There are 5 mm between the top of an idler housing and the carriage that runs over it, and a lid has to fit in there. The belt inside already stands 1 mm proud of the housing's top, so the lid must touch neither belt nor carriage.

The housing is a frame 135 mm long and 82 wide, open at the top. The belt runs lengthwise along its centreline and is 50 mm wide. M4 threads, 10 mm deep, are at -50, 0 and 50 mm along and ±35.5 across, from the housing's centre. The passage in the carriage is 86 mm wide.

The lid keeps fingers and dropped screws out and comes off for belt work. It carries no load. The hall is dry. Please plan for 200 a year.

I divide the 5 mm so that both moving neighbours get the same gap. The lid is 4 mm thick, which leaves 1 mm to the carriage. A channel 2 mm deep in its underside leaves 1 mm above the belt. The channel is 54 mm wide, 2 mm more than the belt on each side, and runs the full length.

A flat sheet would not do. Laid on the housing it would touch the belt, and raised clear it could be only 2 mm thick, too thin to sink the screw heads. So the lid is milled from 6061-T6 plate.

Over the belt 2 mm of metal remains, enough for a guard without load. The full 4 mm stays along both edges, where six countersunk M4 screws sit. Their countersinks are 2.25 mm deep, so no head rises into the carriage's path. The outline follows the housing, 135 × 82 mm.

The model, in FreeCAD:

```python
"""Idler cover."""

import FreeCAD as App
import Part
from FreeCAD import Vector

CLEARANCE = {4: 4.5, 5: 5.5, 6: 6.6, 8: 9}
COUNTERSINK = {4: 9, 5: 11.2, 8: 16}  # ISO 10642; M8 to DIN 7991
HOOD_L = 135
HOOD_W = 82
LID_T = 4
LID_CHANNEL_W = 54
LID_CHANNEL_H = 2
LID_HOLES = [(x, y) for x in (-50, 0, 50) for y in (-35.5, 35.5)]

lid = Part.makeBox(HOOD_L, HOOD_W, LID_T, Vector(-HOOD_L / 2, -HOOD_W / 2, 0))
lid = lid.cut(Part.makeBox(HOOD_L, LID_CHANNEL_W, LID_CHANNEL_H,
                           Vector(-HOOD_L / 2, -LID_CHANNEL_W / 2, 0)))

hole_r = CLEARANCE[4] / 2
sink_r = COUNTERSINK[4] / 2
sink_h = sink_r - hole_r  # 90 degree countersink
for x, y in LID_HOLES:
    lid = lid.cut(Part.makeCylinder(hole_r, LID_T, Vector(x, y, 0)))
    lid = lid.cut(Part.makeCone(hole_r, sink_r, sink_h, Vector(x, y, LID_T - sink_h)))

result = lid.removeSplitter()
Part.show(result)
```
